The frame of one rotor drive: it holds motor and rotor shaft at their gear centres, and drops into a drone's pod. Datum: rotor axis, x outward, z = 0 on the shell's seam.
- Two bronze bushes, 5 outside, 3 long, outer faces at z −10 and z 3.
- Motor 7 × 20 at x −13.84, front face down at z −12. It goes in from above with its Ø4.64 pinion on, and must come out again.
- Gear below: R12.3, top at z −14.2.
- Pod: ledge at z −5.1, open inside R13.4, and inside R5.2 about the motor's axis. Upright bosses: Ø4 at x 16.6, Ø3.6 at R16.2, ±148°.
- Screw boss: top at z −5.1, x −23.5, for a 1.7 mm screw.
- The upper shell presses down at z 3, between Ø6 and Ø7.8.

Loads: 0.5 N thrust upward, 12 mN·m peak, 1 N at the teeth. Warm motor, oil. 400,000 a year.

Oil and a warm motor rule out the usual cheap styrene plastics, so I use acetal. One moulding holds both axes, and their distance then depends on one tool.

A tower, 7.4 mm across, takes the bushes 0.1 mm tight at its ends, 10 mm between centres. A spoked ring of R14.7 rests on the pod's ledge. It is notched for the three bosses, which stop it turning. A tail reaches the screw, and a web 1.2 mm thick ties the tower to the motor's sleeve against the tooth force.

A closed sleeve tight on the can would be hard to push a motor through. So a slot splits its lower end into two springy jaws, 0.16 mm tight. Above them a closed ring guides the can with 0.06 mm of play. I estimate 10 N in or out. Windows in the sleeve's upper part let air to the can, and the 5.2 mm hole at its foot passes the pinion.

The part in CadQuery (millimetres):

```python
"""Motor carrier. Spoked ring, shaft tower, motor sleeve and tail in one moulding. Some 10 N push the motor home, and the jaws have three times the travel that its heat takes away"""

import math
import cadquery as cq

WALL = 0.9
DRAFT = 1
PRESS = 0.1  # interference of the bushes
CLEAR_D = 2
BOSS_D = 3.6
LUG_AT, LUG_D = 16.6, 4
BOWL = -6
MODULE = 0.4
PINION_Z = 9
GEAR_Z = 60
CENTRES = MODULE * (PINION_Z + GEAR_Z) / 2 + 0.04
MOTOR_D = 7
MOTOR_FACE = -12
LEDGE = BOWL + WALL
RING_R, RING_W, RING_H = 14.7, 1.4, 1.5
TOWER_D, TOWER_FOOT, TOWER_TOP, TOWER_BORE = 7.4, -10, 3, 3.8
SLEEVE_D, SLEEVE_TOP, SLEEVE_HOLE, SLEEVE_GRIP, SPOKE_T = 9.3, 3, 5.2, 2.5, 1.2
JAW_GRIP, JAW_SLOT, JAW_LEAN, JAW_ROOT, SLEEVE_PLAY = 0.16, 2.6, 3, LEDGE - 0.5, 0.06
WINDOW_W, WINDOW_SILL = 4.2, -2.6
TAIL_AT, TAIL_W, TAIL_T = -23.5, 5, 1.4
BUSH_D = 5
BUSH_L = 3
LEAD_IN = 0.3
EAR_R = 16.2
EAR_ANGLE = 148


def tan(degrees):
    return math.tan(math.radians(degrees))


def polar(radius, degrees):
    return radius * math.cos(math.radians(degrees)), radius * math.sin(math.radians(degrees))


def ears():
    """Where the pod's two 3.6 mm bosses stand."""
    return [polar(EAR_R, side * EAR_ANGLE) for side in (1, -1)]


def turned(points):
    """A profile of (radius, height) points, revolved about z."""
    return cq.Workplane("XZ").polyline(points).close().revolve(360, (0, 0, 0), (0, 1, 0))


def barrel(d, low, high):
    """A tube's outside, drafted both ways from the carrier's parting, where it is d across."""
    return turned([(0, low), (d / 2 - (LEDGE - low) * tan(DRAFT), low), (d / 2, LEDGE), (d / 2 - (high - LEDGE) * tan(0.6), high), (0, high)])


def sleeve_slot(width, root, end, draft=DRAFT):
    """A slot right across the motor's sleeve along y, open at the sleeve's end and drafted toward it."""
    wide = width / 2 + abs(end - root) * tan(draft)
    reach = SLEEVE_D / 2 + 0.1
    return (
        cq.Workplane("XZ", origin=(0, reach, 0))
        .polyline([(-width / 2, root), (width / 2, root), (wide, end), (-wide, end)])
        .close()
        .extrude(2 * reach)
        .edges("|Y")
        .edges("<Z" if root < end else ">Z")
        .fillet(0.8)
    )


def jaw_slot():
    """Parts the sleeve's lower end into two jaws; its sides lean, so that the mould's halves can shut on them."""
    slot = sleeve_slot(JAW_SLOT, JAW_ROOT, MOTOR_FACE - WALL, JAW_LEAN)
    return slot.rotate((0, 0, 0), (0, 0, 1), 90).translate((-CENTRES, 0, 0))


def motor_seat():
    """The bore for a 7 mm motor can: two springy jaws grip its front end, and the closed ring above them guides it with play."""
    seat, ring, grip = (MOTOR_D - JAW_GRIP) / 2, (MOTOR_D + SLEEVE_PLAY) / 2, MOTOR_FACE + SLEEVE_GRIP
    mouth = ring + (SLEEVE_TOP - JAW_ROOT) * tan(0.6)
    return turned([
        (0, MOTOR_FACE - WALL), (SLEEVE_HOLE / 2, MOTOR_FACE - WALL), (SLEEVE_HOLE / 2, MOTOR_FACE), (seat, MOTOR_FACE), (seat, grip), (ring, JAW_ROOT - 0.5),
        (mouth, SLEEVE_TOP - LEAD_IN), (mouth + LEAD_IN, SLEEVE_TOP), (0, SLEEVE_TOP),
    ]).translate((-CENTRES, 0, 0))


def bush_bore():
    """The tower's bore, with a seat for a bush at each end."""
    seat, mouth = (BUSH_D - PRESS) / 2, (BUSH_D - PRESS) / 2 + LEAD_IN
    return turned([
        (0, TOWER_FOOT), (mouth, TOWER_FOOT), (seat, TOWER_FOOT + LEAD_IN), (seat, TOWER_FOOT + BUSH_L), (TOWER_BORE / 2, TOWER_FOOT + BUSH_L),
        (TOWER_BORE / 2 + 0.1, TOWER_TOP - BUSH_L), (seat, TOWER_TOP - BUSH_L), (seat, TOWER_TOP - LEAD_IN), (mouth, TOWER_TOP), (0, TOWER_TOP),
    ])


ledge = cq.Workplane("XY", origin=(0, 0, LEDGE))

spoke = ledge.rect(2 * RING_R - 1, SPOKE_T).extrude(TOWER_TOP - LEDGE, taper=0.6)
spokes = spoke.union(spoke.rotate((0, 0, 0), (0, 0, 1), 90)).intersect(
    turned([(0, LEDGE), (RING_R, LEDGE), (RING_R, LEDGE + RING_H), (RING_R - RING_W, LEDGE + RING_H), (TOWER_D / 2, 1), (0, 1)])
)
# the web that keeps the gears' centres
web = ledge.center(-CENTRES / 2, 0).rect(CENTRES, SPOKE_T).extrude(TOWER_TOP - LEDGE - 1, taper=0.6)
ring = ledge.circle(RING_R).circle(RING_R - RING_W).extrude(RING_H)
tail = ledge.center((TAIL_AT - CENTRES) / 2, 0).slot2D(-CENTRES - TAIL_AT + TAIL_W, TAIL_W).extrude(TAIL_T)

# the pod's lug and its two bosses key the ring
keys = (
    ledge.pushPoints([(TAIL_AT, 0)]).circle(CLEAR_D / 2).extrude(RING_H + 1)
    .union(ledge.pushPoints([(LUG_AT, 0)]).circle(LUG_D / 2 + 0.25).extrude(RING_H + 1))
    .union(ledge.pushPoints(ears()).circle(BOSS_D / 2 + 0.25).extrude(RING_H + 1))
)

result = (
    spokes.union(web)
    .union(ring)
    .union(tail)
    .union(barrel(TOWER_D, TOWER_FOOT, TOWER_TOP))
    .union(barrel(SLEEVE_D, MOTOR_FACE - WALL, SLEEVE_TOP).translate((-CENTRES, 0, 0)))
    .cut(sleeve_slot(WINDOW_W, WINDOW_SILL, SLEEVE_TOP).translate((-CENTRES, 0, 0)))
    .cut(jaw_slot())
    .cut(bush_bore())
    .cut(motor_seat())
    .cut(keys)
)
```
